Please design a support that lifts a load off a slide's moving table, over the slide's fixed cover. One part should serve three places in the instrument, so we need 300 a year.

Table and load are flat and parallel, 22 mm apart. Both have M4 holes at ±7.5 mm along one line, measured from the middle of the support. In one place the screws come from below, in the other two from above. Beside that line the cover's flank is 9 mm away on one side, and the table's edge is 6 mm away on the other. Along the line the table ends 12 mm from the middle.

In the worst place, reckon with 15 N at 118 mm out along the line: 5 N of carrier and culture plate and 10 N of a user's hand. Assume that one support takes all of that twist. The room is dry, at 15 to 30 °C, with some ethanol from wiping.

This is a plain block, 24 x 12 x 22 mm, sawn from 6061 flat bar, milled on top and bottom, drilled in a jig, tumbled and anodised black. Only these two seats need a mill. Two of the blocks stand 73 mm apart under one carrier, and a saw easily leaves 0.2 mm between their heights. Over the 128 mm of a culture plate that makes 0.35 mm, about all the depth that a 1x macro lens keeps sharp. So the seats are milled parallel, to 22 ±0.03 mm, which leaves 0.1 mm at worst.

The height is the gap itself. Two 4.5 mm holes go straight through, 15 mm apart. Without threads or counterbores, the same block takes M4 screws from above or from below, and one part does for all three places.

The length matters for the twist. 15 N at 118 mm make 1770 N mm. The block tips over its end, 12 mm from the middle, and the far screw pulls 19.5 mm from there: 1770 / 19.5 = 91 N, which is little for an M4.

The 12 mm width ends flush with the table's edge and stays 3 mm off the cover. It leaves 3.75 mm of metal on each side of the holes.

CAD program (build123d, mm):

```python
"""Riser. It lifts a table's load over the slide's cover."""

from build123d import *

SLIDE_H = 46
BED_T = 7
CARRIAGE_H = 10
TABLE_Z = BED_T + CARRIAGE_H
TABLE_T = 7
RISER_L = 24
RISER_W = 12
RISER_H = SLIDE_H - TABLE_Z - TABLE_T
RISER_HOLES = (-7.5, 7.5)
CLEAR = {3: 3.4, 4: 4.5, 5: 5.5, 6: 6.6}
ON = (Align.CENTER, Align.CENTER, Align.MIN)
FLIP = Rot(180, 0, 0)


def bore(d, depth):
    """A flat-bottomed hole along -z."""
    return Solid.make_cylinder(d / 2, depth, Plane(FLIP))


def cut(tool, places):
    """Takes the tool out of the part that is being built, at each place."""
    add([place * tool for place in places], mode=Mode.SUBTRACT)


with BuildPart() as riser:
    Box(RISER_L, RISER_W, RISER_H, align=ON)
    cut(bore(CLEAR[4], RISER_H), [Pos(x, 0, RISER_H) for x in RISER_HOLES])

result = riser.part
```
